Design the large gear of a compound pair in a miniature servo train. All heights are from the top of the wheel below it.

The driver has 9 teeth, module 0.3, 25° pressure angle and +0.4 profile shift. Its axis is 4.8 mm away, and we want a reduction between 2.5 and 2.6. Your gear sits on the end of a hardened pinion with 8 teeth, module 0.3, 25°, shift +0.45. Those teeth are ground down there to 2.6 mm across the tips, and the root is 1.92 mm. The seat begins at 0.25 mm and is 0.9 mm long. The pinion is pushed in from above.

The next wheel starts at 1.35 mm, and the case leaves 8.4 mm across. In a hard landing 0.14 N m passes between the gear and that pinion. It runs in grease. 20,000 are needed yearly.

At 4.8 mm centres, module 0.3 gives 32 teeth in the pair, so this gear has 23 and the reduction is 2.56. The driver's +0.4 shift is answered with −0.4, which keeps the centres exact. The tip comes to 7.26 mm, well inside the case.

It fills the 0.9 mm seat and leaves 0.25 mm below and 0.2 above. The load is 0.14 N m / 3.45 mm, about 41 N on that narrow face. I estimate some 520 MPa at the root of this mesh, so the gear is 16MnCr5, turned, hobbed and case hardened.

A round press fit on so thin a disc would be a poor way to carry torque. Instead the hole is broached to the pinion's own tooth form. It grips only the ground tips, by 0.01 mm. The flanks take the torque, and the roots have 0.06 mm of clearance on the diameter. A countersink on the upper side leads the pinion in.

CAD program (FreeCAD, mm):

```python
"""Wheel 3. z = 0 is its lower face, 0.25 mm above the top of the wheel below it."""

import math
import FreeCAD as App
import Part
from FreeCAD import Vector


class Gear:
    def __init__(self, teeth, angle, shift, tip, backlash):
        self.teeth = teeth
        self.angle = angle
        self.shift = shift
        self.tip = tip
        self.backlash = backlash


MODULE = 0.3
FAST_ANGLE, SLOW_ANGLE, ROOT_ROUND = 20, 25, 0.06  # the three slow meshes carry the load, and have the stouter tooth
BACKLASH = 0.012  # taken off the teeth of each gear
CLOSE_BACKLASH = 0.005
MOTOR_PINION = Gear(7, FAST_ANGLE, 0.55, 2.92, BACKLASH)
FAST_WHEEL = Gear(25, FAST_ANGLE, -0.55, 7.76, BACKLASH)
WHEELS = {1: FAST_WHEEL, 2: FAST_WHEEL, 3: Gear(23, SLOW_ANGLE, -0.4, 7.26, BACKLASH), 4: Gear(23, SLOW_ANGLE, 0.08, 7.54, BACKLASH)}
PINIONS = {1: MOTOR_PINION, 2: Gear(9, SLOW_ANGLE, 0.4, 3.48, BACKLASH), 3: Gear(8, SLOW_ANGLE, 0.45, 3.18, BACKLASH),
           4: Gear(11, SLOW_ANGLE, 0.55, 4.18, CLOSE_BACKLASH)}
FACE = {1: 0.6, 2: 0.7, 3: 0.9, 4: 1.8, 5: 2.5}  # of the four wheels and the output gear
STUB = {1: 2.3, 2: 2.9, 3: 2.6, 4: 3.5}  # each pinion's teeth, shortened to this diameter, key its wheel
STUB_GRIP, STUB_ROOT_PLAY = 0.01, 0.06  # a wheel grips the ground tips only; the flanks slide and the roots are clear
WHEEL_LEAD_IN = 0.15


def tooth_angle(gear, radius):
    """Half the angle that a tooth spans at that radius, in degrees."""
    involute = lambda a: math.tan(a) - a
    pressure, pitch_r = math.radians(gear.angle), MODULE * gear.teeth / 2
    thick = MODULE * (math.pi / 2 + 2 * gear.shift * math.tan(pressure)) - gear.backlash
    return math.degrees(thick / (2 * pitch_r) + involute(pressure) - involute(math.acos(min(1, pitch_r * math.cos(pressure) / radius))))


def root_diameter(gear):
    return MODULE * (gear.teeth - 2.5 + 2 * gear.shift)


def polar(radius, angle):
    return Vector(radius * math.cos(math.radians(angle)), radius * math.sin(math.radians(angle)), 0)


def teeth(gear, tip=None, root_play=0.0):
    """Involute outline with a tooth on +x and full round roots, cut off at diameter tip; root_play adds to its root diameter."""
    root, top = (root_diameter(gear) + root_play) / 2, (tip or gear.tip) / 2
    base = MODULE * gear.teeth / 2 * math.cos(math.radians(gear.angle))
    low, pitch = root + ROOT_ROUND, 360 / gear.teeth
    start = max(low, base)
    radii = [start + (top - start) * f for f in (0, 0.1, 0.35, 0.65, 1)]
    flank = [(r, tooth_angle(gear, r)) for r in radii]
    foot, land = flank[0][1], flank[-1][1]
    edges = []
    for at in (k * pitch for k in range(gear.teeth)):
        for side in (-1, 1):
            rising = []
            if start > low:
                rising.append(Part.LineSegment(polar(low, at + side * foot), polar(start, at + side * foot)).toShape())
            curve = Part.BSplineCurve()
            curve.interpolate([polar(r, at + side * a) for r, a in flank])
            rising.append(curve.toShape())
            if side < 0:
                edges += rising
                edges.append(Part.Arc(polar(top, at - land), polar(top, at), polar(top, at + land)).toShape())
            else:
                edges += reversed(rising)
        edges.append(Part.Arc(polar(low, at + foot), polar(root, at + pitch / 2), polar(low, at + pitch - foot)).toShape())
    return Part.Face(Part.Wire(edges))


def keyed_hole(n):
    """The hole of wheel n, on the stub of its pinion."""
    return teeth(PINIONS[n], STUB[n] - STUB_GRIP, STUB_ROOT_PLAY)


def wheel_mouth(n):
    """Diameter of the countersink that leads the stub into wheel n."""
    return root_diameter(PINIONS[n]) + STUB_ROOT_PLAY + 2 * WHEEL_LEAD_IN


n = 3

wheel = teeth(WHEELS[n]).extrude(Vector(0, 0, FACE[n]))
hole = keyed_hole(n).extrude(Vector(0, 0, FACE[n]))
mouth_r = wheel_mouth(n) / 2
mouth = Part.makeCone(0, mouth_r, mouth_r, Vector(0, 0, FACE[n] - mouth_r))

result = wheel.cut(hole).cut(mouth)
Part.show(result)
```
